The output bearing of a robot joint needs a cover that holds its 90 mm outer ring down against 16 N m of tilting and keeps grease in with a 70 x 80 x 5 mm lip seal round the 70 mm output, which turns at 30 rpm. Taking the bearing's front face as zero, the outer ring's land runs from 76 to 90 mm across, the inner ring ends at 74 mm, and the housing's 90 mm bore goes on to its end face at 2.2 mm, where a 90 x 1 mm O-ring lies in a chamfer and four M3 threads sit on a 97 mm circle. The whole cover must pass through a 104 mm bore in the machine and stay behind a link at 16.5 mm; we need 300 a year.

The cover must press on the bearing and on nothing else. Its spigot, 89.92 mm across, is 2.5 mm long where the housing's bore is 2.2 mm, so a 0.3 mm gap stays open at the housing's face. Four M3 screws of about 2 kN each then put 8 kN on the ring, which lifts only at 8,000 N x 0.042 m / 2 = 168 N m.

Over the ring the cover is 8 mm thick, to stay stiff between the screws' circle and the smaller ring. The 77 mm bore clears the inner ring by 1.5 mm.

The seal sits in an 80 mm seat, 2 mm below the rim of an 87 mm boss, where the link cannot rub it. The boss ends at 11 mm, level with the screw heads beside it. The outside is 103.8 mm, just under the machine's bore. It is 6061, turned from tube and drilled.

CAD program (CadQuery, mm):

```python
"""Seal cover."""

import cadquery as cq

CLEAR = {2.5: 2.9, 3: 3.4, 4: 4.5, 5: 5.5}
EASY = 0.08
LEAD, EDGE = 0.5, 0.3  # lead-in chamfer, broken edge
COLLAR_D = 104
BOSS_D = 87
OUTPUT_D = 70
Z_COVER = 126
Z_SHOULDER = 131.5
Z_BOSS = 134.5
BOSS_EDGE = 1
COVER_D = COLLAR_D - 0.2
OUTPUT_SEAL, Z_OUTPUT_SEAL = (OUTPUT_D, 80, 5), 127.5  # sunk 2 in the boss
COVER_SCREWS = (97, 4, 45)  # pitch circle, number of holes, angle of the first
ROLLER_OD = 90
ROLLER_W = 13
Z_ROLLER = 110.5
Z_ROLLER_TOP = Z_ROLLER + ROLLER_W
COVER_BORE = 77
SEAL_COVER = [
    (COVER_BORE, Z_ROLLER_TOP, EDGE), (ROLLER_OD - EASY, Z_ROLLER_TOP, EDGE), (ROLLER_OD - EASY, Z_COVER), (COVER_D, Z_COVER, EDGE),
    (COVER_D, Z_SHOULDER, LEAD), (BOSS_D, Z_SHOULDER), (BOSS_D, Z_BOSS, BOSS_EDGE), (OUTPUT_SEAL[1], Z_BOSS, LEAD),
    (OUTPUT_SEAL[1], Z_OUTPUT_SEAL), (COVER_BORE, Z_OUTPUT_SEAL)]


def base(corners):
    """The height of a section's lowest face, which is the piece's origin."""
    return min(corner[1] for corner in corners)


def half_section(corners):
    """The points of the profile that a round piece is revolved from."""
    points = [cq.Vector(corner[0] / 2, corner[1] - base(corners)) for corner in corners]
    profile = []
    for i, (point, corner) in enumerate(zip(points, corners)):
        if len(corner) == 3:
            # a chamfered corner becomes a point on each of its two sides
            for neighbour in (points[i - 1], points[(i + 1) % len(points)]):
                end = point + (neighbour - point).normalized() * corner[2]
                profile.append((end.x, end.y))
        else:
            profile.append((point.x, point.y))
    return profile


circle, count, first = COVER_SCREWS
cover = (
    cq.Workplane("XZ")
    .polyline(half_section(SEAL_COVER))
    .close()
    .revolve(360, (0, 0, 0), (0, 1, 0))
    .copyWorkplane(cq.Workplane("XY", origin=(0, 0, Z_SHOULDER - base(SEAL_COVER))))
    .polarArray(circle / 2, first, 360, count)
    .hole(CLEAR[3], Z_SHOULDER - Z_COVER)
)

result = cover
```
